The operator of a slab lifter also works the crane, and needs somewhere to put its hand control. A pocket on the handle's crossbar will hold it. This part forms the pocket's front and both sides.
- Hand control: up to 68 x 55 mm in section, about 1 kg, dropped in from above and standing at least 100 mm deep.
- A separate back with a floor, 75 mm wide, closes the pocket. It is welded in between the sides and carries everything on the crossbar.
- Nothing may catch gloves or the control's cable.
- Wet hands, slurry and knocks against racks; no paint, which would chip.
- 150 a year.

One strip of sheet, folded twice into a U, gives front and sides with no seam where hands pass. I take 304 stainless, 1.5 mm thick. It needs no paint, and the two folds make it stiff enough for knocks.

Outside, the U is 78 mm wide and 64 deep. The width inside is 75 mm, so the back fits between the sides and can be welded along both edges. With the back in place about 61 mm of depth remain, which leaves the control 6 mm one way and 7 the other, enough to drop it in without looking.

At 130 mm high it gives the control more than the 100 mm of depth asked for. The folds run upright with a 1.5 mm inside radius, so the front corners are round. The blank is a plain rectangle, laser-cut and tumbled to take off the burr. It is pickled and passivated only after the welding, because the heat leaves a tint along the seams that would rust.

CAD program (CadQuery, mm):

```python
"""Pendant pocket. Holds the crane's pendant; the origin is the middle of its back."""

import cadquery as cq

POCKET_W = 78
POCKET_D = 64
POCKET_H = 130
SHEET, SHEET_R = 1.5, 1.5

inside = (
    cq.Workplane("XY", origin=(0, SHEET - POCKET_D, 0))
    .box(POCKET_W - 2 * SHEET, POCKET_D - SHEET, POCKET_H, centered=(True, False, True))
    .edges("|Z and <Y")
    .fillet(SHEET_R)
)

part = (
    cq.Workplane("XY", origin=(0, -POCKET_D, 0))
    .box(POCKET_W, POCKET_D, POCKET_H, centered=(True, False, True))
    .edges("|Z and <Y")
    .fillet(SHEET_R + SHEET)
    .cut(inside)
)

result = part
```
